A floor-standing robot is bolted to a welded riser. This part closes the top of the riser's frame and ties the robot's four mounting pads to it.

Datum: centre of the frame's top face, z up.

- The frame is a rectangle of box section, 740 × 830 mm outside, with limbs 100 mm wide. The part is welded to it.
- Four pads, each 90 × 90 mm, cover 175 to 265 mm from the centre in both directions, one in each corner. They reach from z = −25 to z = 25 and are welded in.
- The pads' tops are milled after welding, so everything else must stay below z = 25.
- Each pad brings up to 41 kN, up or down.
- Water from the robot's open cable well, above the centre, must drain through.
- Dusty hall, hosed floor.
- 500 a year.

The pads stand close to the frame, so the part mainly carries load across a short gap. Flat plate does that, and a laser cuts the outline and all openings in one go without tooling. S235 welds readily to the frame.

I make it 20 mm thick. The pads then stand 5 mm proud, which leaves the milling cutter clear of the plate. Between each pad's window and the nearest limb there is only 4.8 mm of plate. If that one edge took the whole 41 kN, the shear over 90 × 20 mm would be 23 MPa. But the pad's middle lies 50 mm from the limb, and 41 kN × 50 mm on a section of 90 × 20² / 6 = 6,000 mm³ would bend that edge at 342 MPa, while S235 this thick yields at 225 MPa. The edge can't carry a pad alone. So each pad is welded in along all four sides, above and below, before the plate goes onto the frame, and the plate around it shares the load. Even in the middle of a plain 740 × 830 mm plate, simply supported along its outline, 41 kN on a circle of 90 mm would give 3 × 41,000 / (2π × 20²) × (1.3 × ln(2 × 740 / (π × 45)) + 0.56) = 177 MPa, and the pads stand nearer the edge than that.

The outline matches the frame at 740 × 830 mm. The four windows are 90.4 mm square, so a pad drops in with 0.2 mm all round and the plate itself positions it for welding. A 100 mm hole in the middle drains the cable well.

CAD program (CadQuery, mm):

```python
"""Riser top."""

import cadquery as cq

RISER_X, RISER_Y, RISER_PLATE = 740, 830, 20
PAD_SPAN = (175, 265)
PAD_PITCH = PAD_SPAN[0] + PAD_SPAN[1]
PAD_WINDOW = PAD_SPAN[1] - PAD_SPAN[0] + 2 * 0.2

result = (
    cq.Workplane("XY")
    .box(RISER_X, RISER_Y, RISER_PLATE, centered=(True, True, False))
    .edges("|Z")
    .fillet(3)
    .faces(">Z")
    .workplane(origin=(0, 0, RISER_PLATE))
    .hole(100)  # the hole drains the cable well
    .faces(">Z")
    .workplane(origin=(0, 0, RISER_PLATE))
    .rarray(PAD_PITCH, PAD_PITCH, 2, 2)
    .rect(PAD_WINDOW, PAD_WINDOW)
    .cutThruAll()
)
```
